A warehouse robot carries 300 kg on a welded frame. Two lengthwise members, one each side of the battery, tie the frame together. Design that member; 1,000 are needed a year.

- Datum: the axis of the suspension pivot, which crosses the robot.
- It stands on a 3 mm steel base plate.
- Pivot lugs join its outer face; the lugs' inner faces are 190 mm apart across the robot.
- The battery between the two members is 118 mm wide and needs at least 4 mm of padding a side.
- Cross pieces join its sides 358 mm ahead and 155 mm behind; side arms join 281 and 385 mm ahead. All are 30 mm wide.
- Beams rest on its top 196 mm ahead and 74 mm behind, 30 mm above the plate.
- Worst load: 810 N down, 170 mm behind the datum.
- Dry indoor use.

The member mainly resists bending behind the pivot: 810 N × 170 mm = 138 N m. It also needs flat faces on all four sides, because plate, lugs, arms and beams all meet it square.

Square steel tube gives both. The seats on top fix 30 mm of height. Between lugs and battery, 30 mm of width leaves 6 mm a side for padding. With a 2 mm wall the section modulus is about 1,865 mm³, so the stress is 74 MPa, under a third of S235's yield. The wall also suits MIG welding to the 3 mm plate.

The length is 640 mm. The rear end is flush with the back of the rear cross piece, 170 mm behind the pivot; the front end runs 70 mm past the foremost arm. Both ends are plain saw cuts. There are no holes, since everything is welded on, so one stop on the saw makes left and right alike.

The model, in FreeCAD:

```python
"""Rail, drawn upright: z = 0 is its front end, 470 mm ahead of the pivot, and z runs rearward.
POSTS and RAIL_FRONT are measured from the robot's middle, 150 mm ahead of the pivot, with x rearward."""

import FreeCAD as App
import Part
from FreeCAD import Vector

POSTS = [(-208, 64), (-131, 176), (305, 44), (336, 230)]
TUBE, TUBE_WALL, TUBE_R = 30, 2, 3
RAIL_FRONT = -320
RAIL_LENGTH = POSTS[2][0] + TUBE / 2 - RAIL_FRONT
length = RAIL_LENGTH


def rounded_bar(size, radius):
    bar = Part.makeBox(size, size, length, Vector(-size / 2, -size / 2, 0))
    corners = [e for e in bar.Edges if abs(e.CenterOfMass.z - length / 2) < 0.001]
    return bar.makeFillet(radius, corners)


outer = rounded_bar(TUBE, TUBE_R)
inner = rounded_bar(TUBE - 2 * TUBE_WALL, TUBE_R - TUBE_WALL)

result = outer.cut(inner)
Part.show(result)
```
